- Carries the adjustable idler of a duplex chain drive, across the inside of a welded headstock with 554 mm between its side walls.
- Datum: the front wall's inner face. The idler's M20 bolt must be able to move level from 141 to 192 mm, and clamp anywhere between.
- The idler's 50 mm collar seats on this part, 25 mm from the middle of the chain. A 37 mm washer and the nut lie behind.
- A jack block 50 mm high is welded to the back, level with the bolt, and its screw pushes the nut away from the front wall.
- With the brake holding 1,800 N m at a sprocket of 173 mm radius, the chain pulls 10.4 kN. It bends 59° round the idler and presses it toward the front wall with 10.3 kN.
- Chain oil drips here.
- 40 machines a year, one each.

The idler hangs beside the bar, so its load both pushes along the bar and bends it sideways. That sets the thickness.

- **Bending:** 10.3 kN x 35 mm to the bar's middle = 360 N m. With hinged ends, up to 268 N m of it reaches the slotted section: 268,000 / (39 x 20² / 6) = 103 MPa. A 12 mm bar would see about 250 MPa and yield.
- **Section:** 60 x 20 mm S235. The height seats the 50 mm collar fully and leaves 5 mm above and below the jack block for its weld.
- **Slot:** 72 x 21 mm, which gives the M20 bolt its 51 mm of travel. It runs along the bar, in line with the load, so the jack screw can hold the idler if the clamping slips.
- **Length:** 554 mm, welded to both walls, so neither end hangs free.
- **Process:** laser-cut with its slot in one go, then stress-relieved and painted with the headstock.

The model, in OpenSCAD:

```openscad
// Idler bar. x runs along it from the middle of its length: the front wall's inner face is at x = -277.
// The idler's collar seats on the face at z = 0.

$fn = 96;

BED_W = 570;
WALL_T = 8;
INNER_W = BED_W - 2 * WALL_T;
IDLER_Y = -130;
CHAIN_TAKE_UP = 45;
IDLER_SLACK = 6;
IDLER_SLOT_W = 21;
IDLER_BAR_H = 60;
IDLER_BAR_T = 20;
eps = 0.01;

// length is overall, round ends included
module slot(length, width) {
    hull()
        for (side = [-1, 1])
            translate([side * (length - width) / 2, 0])
                circle(d = width);
}

// From wall to wall
difference() {
    translate([-INNER_W / 2, -IDLER_BAR_H / 2, 0])
        cube([INNER_W, IDLER_BAR_H, IDLER_BAR_T]);
    translate([IDLER_Y + (CHAIN_TAKE_UP - IDLER_SLACK) / 2, 0, -eps])
        linear_extrude(IDLER_BAR_T + 2 * eps)
            slot(CHAIN_TAKE_UP + IDLER_SLACK + IDLER_SLOT_W, IDLER_SLOT_W);
}
```
